- Job: stop a robot's elbow joint mechanically at each end of its travel, even if the control fails at full speed.
- Datum: a face of the aluminium elbow casting, square to the joint's axis. A blind socket in it, 140 mm from that axis, is 22 mm wide and 45 mm deep. An M6 set screw enters it from the side, 12 mm below the face.
- The other link's lug meets the post from 30 mm above the face. That link's wall passes at 70 mm.
- A rubber sleeve, 21 mm bore and 36 mm long, is stretched over the free end.
- Slow overrun: 760 N m, or 5.4 kN at 140 mm, without lasting damage.
- Full-speed crash: about 440 J to absorb. The casting bears 28 kN; the post may be scrapped.
- Two per robot, 400 a year.

The post has to survive a slow overrun and give way in a crash, so I want steel that bends far before it breaks: S355, turned, blackened and left soft.

It is a plain pin, 21.9 mm thick, with 0.1 mm of play in the socket so that a new one drops in. Its length is 112 mm: 45 in the socket and 67 outside, which ends 3 mm short of the passing wall.

The sleeve's middle is 49 mm above the face. A slow overrun gives 5.4 kN × 49 mm = 265 N m, or 257 MPa in the pin, below its 345 MPa yield. In a crash it yields fully at 345 × 21.9³ / 6 = 604 N m. Bending through 35° then takes about 370 J, and the steel's hardening should supply the rest. A crash test must confirm the energy and the force.

Both ends have 1 mm chamfers, for the socket and for the sleeve.

The part in OpenSCAD (millimetres):

```openscad
// Elbow post. It stands on the socket's floor at z = 0; the casting's face, the brief's datum, is at z = 45.

$fn = 96;

// the post, its length in and out of the socket
stop_d = 22;
stop_socket = 45;
stop_out = 67;
stop_play = 0.1;
chamfer = 1;

module post_section() {
    r = (stop_d - stop_play) / 2;
    length = stop_socket + stop_out;
    polygon([
        [0, 0],
        [r - chamfer, 0],
        [r, chamfer],
        [r, length - chamfer],
        [r - chamfer, length],
        [0, length]
    ]);
}

rotate_extrude() post_section();
```
